This piston works in a 40 mm bore, with up to 95 bar behind it or 125 bar in front. The rod, 20 mm across, seats its shoulder on the piston's front face and pulls it with 11.8 kN through an M16 × 1.5 tail 24.5 mm long, whose first 5 mm is a 16.45 mm seat with an O-ring and whose next 2.65 mm is a thread relief. Bought parts to carry are a split wear band 40 × 37 × 9.5 mm, and a seal ring 40 × 36.6 × 3 mm over a 32 × 2.5 mm O-ring. At full extension it stops on a flat face with a 31 mm opening, and 4 mm oil holes in the bore wall, from 0.25 to 4.25 mm behind that face, must stay open. At the rear it stops on a ring 35 to 38.5 mm across, recessed 1 mm inside. It must not unscrew in service. 400 a year.

Keeping the oil holes open shapes the front: the last 4.5 mm is a 35 mm nose, which leaves a 2.5 mm gap all round beside them. Its flat end still lands on about 164 mm² of the stop, 73 MPa at 11.9 kN.

It is turned from 6061. The body is 39.6 mm across, so the wear band touches the bore and the metal doesn't. The band's groove is 9.7 mm wide and the seal's 3.15 mm, with a 32.5 mm root that squeezes the O-ring. About 16 mm of thread engages, and with half of it counted in shear the pull gives about 31 MPa.

A 16.5 mm counterbore, chamfered at its mouth, takes the rod's O-ring. Two 4 mm holes in the rear face fit a pin spanner. The locking screw goes in radially through the floor of the band's groove, so the band covers it and it can't reach the bore. At 24 mm long, the piston lets the tail stand 0.5 mm into the rear recess.

The part in CadQuery (millimetres):

```python
"""Piston. Z runs forward from the rear face, at z = 0, to the end of the nose."""

import cadquery as cq

M5 = (5, 0.8)
M16F = (16, 1.5)
POINT = 0.3  # height of a drill's point over its diameter
PIN_HOLE = 4
PIN_HOLE_DEPTH = 5
ROD_SEAT_D = 16.5
PISTON_D = 39.6
PISTON_L = 24
PISTON_NOSE_D = 35
PISTON_NOSE_L = 4.5
PISTON_SEAT_L = 6
PISTON_PIN_PITCH = 26
BAND_AT = 2.5
BAND_W = 9.7
BAND_ROOT = 37
GLYD_AT = 14.2
GLYD_W = 3.15
GLYD_ROOT = 32.5

PISTON_PINS, LOCK_SCREW_AT = [(0, side * PISTON_PIN_PITCH / 2, 0) for side in (-1, 1)], BAND_AT + BAND_W / 2
PISTON_GROOVES = [(BAND_ROOT, BAND_AT, BAND_W), (GLYD_ROOT, GLYD_AT, GLYD_W)]

piston = (
    cq.Workplane("XY")
    .circle(PISTON_D / 2)
    .extrude(PISTON_L - PISTON_NOSE_L)
    .faces("<Z").edges().chamfer(0.6)
    .faces(">Z").edges().chamfer(0.4)
)

# the nose leaves the oil holes in the bore wall open
nose = (
    cq.Workplane("XY", origin=(0, 0, PISTON_L - PISTON_NOSE_L))
    .circle(PISTON_NOSE_D / 2)
    .extrude(PISTON_NOSE_L)
    .faces(">Z").edges().chamfer(0.4)
)
piston = piston.union(nose)

# Grooves as (root diameter, z, width)
for root, z, width in PISTON_GROOVES:
    groove = (
        cq.Workplane("XY", origin=(0, 0, z))
        .circle((PISTON_D + 1) / 2)
        .circle(root / 2)
        .extrude(width)
    )
    piston = piston.cut(groove)

# Threaded bore with the rod seat and its tapered mouth
piston = piston.faces(">Z").workplane(origin=(0, 0, PISTON_L)).cboreHole(M16F[0], ROD_SEAT_D, PISTON_SEAT_L)
mouth = cq.Solid.makeCone(ROD_SEAT_D / 2, (ROD_SEAT_D + 0.8) / 2, 0.7, pnt=cq.Vector(0, 0, PISTON_L - 0.7))
piston = piston.cut(cq.Workplane(obj=mouth))

# Pin holes in the rear face, with the drill's point
pin_hole = (
    cq.Workplane("XZ")
    .polyline([
        (0, 0),
        (PIN_HOLE / 2, 0),
        (PIN_HOLE / 2, PIN_HOLE_DEPTH),
        (0, PIN_HOLE_DEPTH + POINT * PIN_HOLE),
    ])
    .close()
    .revolve(360, (0, 0, 0), (0, 1, 0))
)
for pin in PISTON_PINS:
    piston = piston.cut(pin_hole.translate(pin))

# Lock screw, from the floor of the band's groove into the bore
lock_screw = cq.Workplane("YZ", origin=(0, 0, LOCK_SCREW_AT)).circle(M5[0] / 2).extrude(BAND_ROOT / 2)
piston = piston.cut(lock_screw)

result = piston
```
